Middle section of a servo motor at a robot's wrist: it carries the rear bearing and the brake. Distances run to the rear from the joint with the stator housing.

- Stator housing: 130 mm square with bevelled corners, bore 114 mm, four M6 threads on a 64 mm radius at 31° and every 90° on.
- Rear ball bearing 47 mm across, from −5 to 9 mm. The front bearing, 100 mm ahead, fixes the shaft. The housing gets up to 60 K warmer.
- Brake: 78 mm across, 28 long, 16 Nm, three M5 on a 33 mm radius.
- Motor cover: joint at 48 mm, four M6 on a 64 mm radius at 59° and every 90° on.
- Four M8 screws that hold the motor are put in from the rear, at the corners, on a 72.5 mm radius.
- Phase wires and an earth wire pass or end here.
- Hosed down; mass at the wrist costs payload.
- 300 a year.

Mass at the wrist and heat from the brake both speak for aluminium. The case is sand cast in A356 round a core and turned from both ends. Bearing seat and spigot are turned from the front in one clamping, so that they run true to each other.

A 5 mm spigot, 113.92 mm across, centres it in the stator housing. The bearing's seat is 47.02 mm and 0.5 mm longer than the ring, so the ring can slide. Over 100 mm and 60 K, aluminium outgrows the steel shaft by about 0.06 mm, which would otherwise load the balls.

Behind the bearing's floor is a 104 mm room. Round the 78 mm brake it leaves 13 mm for wires, which come through a 12 mm hole in the floor. An M4 thread beside it takes the earth wire.

Flutes 15 mm wide down the corners let the M8 heads pass. The heads of the four tie screws are sunk 7 mm, so the cover closes flat over them. Liquid sealant on the joint faces at both ends keeps the hose's water out.

The model, in build123d:

```python
"""Wrist brake case. z runs to the rear from the motor's flange face; the joint with the stator housing is at z = 112."""

import math
from collections import namedtuple
from build123d import *

DRAFT = 1  # degrees, on sand castings
LEAD_IN = 1  # chamfer on shaft ends and bores
SLIP = 0.08
PITCH = {3: 0.5, 4: 0.7, 5: 0.8, 6: 1, 8: 1.25, 10: 1.5, 12: 1.75, 16: 2, 20: 2.5}
CLEARANCE = {3: 3.4, 4: 4.5, 5: 5.5, 6: 6.6, 8: 9, 10: 11, 12: 13.5, 16: 17.5, 20: 22}
CAP_HEAD = {3: 5.5, 4: 7, 5: 8.5, 6: 10, 8: 13, 10: 16, 12: 18, 16: 24, 20: 30}
SUNK_HEAD = 2.24  # ISO 10642 head, in diameters
DRILL_POINT = 0.3  # height of a 118 degree point, in diameters
Y = Vector(0, 1, 0)
Z = Vector(0, 0, 1)
Bearing = namedtuple("Bearing", "bore outside width")
Drilled = namedtuple("Drilled", "at along d depth tap thread pitch sunk reamed", defaults=(0, 0, 0, 0, False))
Seat = namedtuple("Seat", "at along d depth cored fit", defaults=(0, False))
Pad = namedtuple("Pad", "at along d bore", defaults=(0,))
Pocket = namedtuple("Pocket", "corners along top floor rim", defaults=(0,))


def tapped(at, along, size, thread, pitch=0, through=False):
    """A tapped hole, whose thread runs out over the tap's lead; a tap that goes through a wall runs on past it."""
    pitch = pitch or PITCH[size]
    thread += 2.5 * pitch * through
    return Drilled(Vector(at), along, math.floor(10 * (size - pitch) + 0.01) / 10, thread + (0.5 if through else 3) * pitch, size, thread, pitch)


def clear(at, along, size, depth, sunk=False):
    return Drilled(Vector(at), along, CLEARANCE[size], depth, sunk=sunk and round(SUNK_HEAD * size, 2))


def spot(u, v, level, axis):
    """The point with the coordinates u, v across an axis (x, y, z in turn) at a level along it."""
    return Vector(level, u, v) if axis.X else Vector(u, level, v) if axis.Y else Vector(u, v, level)


def polar(radius, angle, centre=(0, 0)):
    return centre[0] + radius * math.cos(math.radians(angle)), centre[1] + radius * math.sin(math.radians(angle))


def ring(radius, count, start=0, centre=(0, 0)):
    return [polar(radius, start + 360 * k / count, centre) for k in range(count)]


def turned_by(corners, angle, centre=(0, 0)):
    c, s = math.cos(math.radians(angle)), math.sin(math.radians(angle))
    return [(centre[0] + u * c - v * s, centre[1] + u * s + v * c, r) for u, v, r in corners]


def bends(corners, inset=0):
    """Start, middle and end of the arc at each corner (u, v, radius) of an outline, drawn in by inset."""
    points = [Vector(u, v) for u, v, _ in corners]
    hand = math.copysign(1, sum(a.cross(b).Z for a, b in zip(points, points[1:] + points[:1])))
    arcs = []
    for k, (point, (*_, radius)) in enumerate(zip(points, corners)):
        come, go = (point - points[k - 1]).normalized(), (points[(k + 1) % len(points)] - point).normalized()
        turn = math.atan2(come.cross(go).Z, come.dot(go))
        point += Z.cross(come + go) * (hand * inset / (1 + come.dot(go)))
        radius = radius and max(radius - inset * hand * math.copysign(1, turn), 0.5)
        reach, bulge = radius * math.tan(abs(turn) / 2), radius * (1 / math.cos(turn / 2) - 1)
        arcs.append((point - come * reach, point + (go - come).normalized() * bulge, point + go * reach))
    return arcs


def outline(corners, level=0, axis=Z, inset=0):
    arcs = [[spot(p.X, p.Y, level, axis) for p in arc] for arc in bends(corners, inset)]
    edges = []
    for arc, following in zip(arcs, arcs[1:] + arcs[:1]):
        if arc[0] != arc[2]:
            edges.append(Edge.make_three_point_arc(*arc))
        edges.append(Edge.make_line(arc[2], following[0]))
    return Wire(edges)


def prism(corners, axis, start, end):
    return Solid.extrude(Face(outline(corners, start, axis)), spot(0, 0, end - start, axis))


def slab(corners, axis, *levels, edge=0, draft=DRAFT):
    """A cast plate. Levels: its parting and its far face, or a face, the parting and the other face. edge rounds the far faces."""
    parting = levels[len(levels) - 2]
    solid = Solid.make_loft([outline(corners, h, axis, abs(h - parting) * math.tan(math.radians(draft))) for h in levels], ruled=True)
    rims = [e for e in solid.edges() for h in levels if h != parting and all(abs((e @ t).dot(spot(0, 0, 1, axis)) - h) < 1e-3 for t in (0, 0.5, 1))]
    return solid.fillet(edge, rims) if edge else solid


def spun(corners, at=(0, 0, 0), along=Z):
    """The solid of revolution of an outline (radius, height, corner radius)."""
    face = Face(outline([(*c, 0)[:3] for c in corners], 0, Y))
    return Solid.revolve(face, 360, Axis.Z).transform_shape(Plane(Vector(at), z_dir=along).reverse_transform)


def boss(at, along, d, length, edge=0, draft=DRAFT):
    """A drafted boss, d across at its end."""
    return spun([(0, 0), (d / 2 + length * math.tan(math.radians(draft)), 0), (d / 2, length, edge), (0, length)], at, along)


def cutter(feature):
    """The room that a machined feature takes."""
    if isinstance(feature, Pocket):
        return prism(feature.corners, feature.along, feature.top, feature.floor)
    r = feature.d / 2
    if isinstance(feature, Seat):
        mouth = [(r, LEAD_IN), (r + LEAD_IN, 0)] if feature.fit else [(r, 0)]
        return spun([(0, 0), (0, feature.depth), (r, feature.depth), *mouth], feature.at, feature.along)
    mouth = [(r, 0)]
    if feature.tap:
        mouth = [(feature.tap / 2, feature.thread), (feature.tap / 2, 0)]
    elif feature.sunk:
        mouth = [(r, feature.sunk / 2 - r), (feature.sunk / 2, 0)]
    return spun([(0, 0), (0, feature.depth + DRILL_POINT * feature.d), (r, feature.depth), *mouth], feature.at, feature.along)


def cut(*solids):
    add(list(solids), mode=Mode.SUBTRACT)


def machine(*groups):
    """Cuts holes, seats and pockets into the part that is being built."""
    for group in groups:
        cut(*(cutter(f) for f in group if not isinstance(f, Pad)))


def steps(*lands, ends=LEAD_IN):
    """The outline (radius, height) of lands (diameter, from, to) on a shaft, each outer corner chamfered."""
    points = []
    for k, (d, start, end) in enumerate(lands):
        before, after = (lands[i][0] if 0 <= i < len(lands) else 0 for i in (k - 1, k + 1))
        points += [(d / 2 - ends, start), (d / 2, start + ends)] if d - before > 2.5 * ends else [(d / 2, start)]
        points += [(d / 2, end - ends), (d / 2 - ends, end)] if d - after > 2.5 * ends else [(d / 2, end)]
    return points


def bores(*lands, ends=LEAD_IN):
    """The same for lands in a bore."""
    return [(500 - r, z) for r, z in steps(*((1000 - d, start, end) for d, start, end in lands), ends=ends)]


Turned = namedtuple("Turned", "outside inside holes", defaults=((), ()))


def revolved(shape):
    inside = shape.inside or [(0, shape.outside[0][1]), (0, shape.outside[-1][1])]
    with BuildPart() as part:
        with BuildSketch(Plane.XZ):
            Polygon(*shape.outside, *inside[::-1], align=None)
        revolve(axis=Axis.Z)
        if shape.holes:
            machine(shape.holes)
    return part.part


Motor = namedtuple("Motor", "side bevel pilot circle screw bore flange housing case cover front rear shaft_d shaft_l key brake_key")
WRIST_MOTOR = Motor(130, 28, 110, 145, 8, 114, 12, 112, 160, 192, Bearing(30, 62, 16), Bearing(20, 47, 14), 24, 45, (8, 7, 22), (5, 5, 20))
SPIGOT_L = 5
TIE_HEAD = 7


def motor_outline(m):
    half = m.side / 2
    return [c for a in range(0, 360, 90) for c in turned_by([(half, half - m.bevel, 4), (half - m.bevel, half, 4)], a)]


def flutes(m, start, end):
    """The grooves in the corners that the flange screws pass."""
    return [boss((x, y, end), Z if start > end else -Z, CAP_HEAD[m.screw] + 2, abs(end - start)) for x, y in ring(m.circle / 2, 4, 45)]


def ties(m, start):
    return ring(m.side / 2 - 1, 4, start)


def cavity(m):
    return m.bore - 10


def brake_floor(m):
    return m.housing + m.rear.width


def brake_screws(m):
    return ring((m.bore - 36) / 2 - 6, 3, 90)


def lead_hole(m):
    return 0, -(m.bore / 2 - 11.5)


def earth_spot(m):
    return polar(m.bore / 2 - 11.5, -60)


def brake_case_cuts(m):
    spigot = steps((m.bore - SLIP, m.housing - SPIGOT_L, m.housing))[:2] + [((m.bore - SLIP) / 2, m.housing)]
    seat_end = brake_floor(m) - SPIGOT_L + 0.5  # the rear bearing floats in its seat
    inside = bores((m.rear.outside + 0.02, m.housing - SPIGOT_L, seat_end), (m.rear.outside - 8, seat_end, brake_floor(m)), (cavity(m), brake_floor(m), m.case), ends=0.5)
    holes = [*(f for x, y in ties(m, 31) for f in (Seat(Vector(x, y, m.case), -Z, 11, TIE_HEAD), clear((x, y, m.case), -Z, 6, m.case - m.housing + 1))),
             *(tapped((x, y, m.case), -Z, 6, 15) for x, y in ties(m, 59)), *(tapped((x, y, brake_floor(m)), -Z, 5, 9) for x, y in brake_screws(m)),
             Drilled(Vector(*lead_hole(m), brake_floor(m)), -Z, 12, m.rear.width + SPIGOT_L + 1), tapped((*earth_spot(m), brake_floor(m)), -Z, 4, 10)]
    return Turned(spigot, inside, holes)


def brake_case_casting(m):
    with BuildPart() as case:
        add(slab(motor_outline(m), Z, m.case, m.housing))
        cut(*flutes(m, m.case + 1, m.housing - 1))
    return case.part


casting = brake_case_casting(WRIST_MOTOR)
cuts = brake_case_cuts(WRIST_MOTOR)

with BuildPart() as part:
    add(casting)
    add(revolved(Turned(cuts.outside)))
    cut(revolved(Turned(cuts.inside)))
    machine(cuts.holes)

result = part.part
```
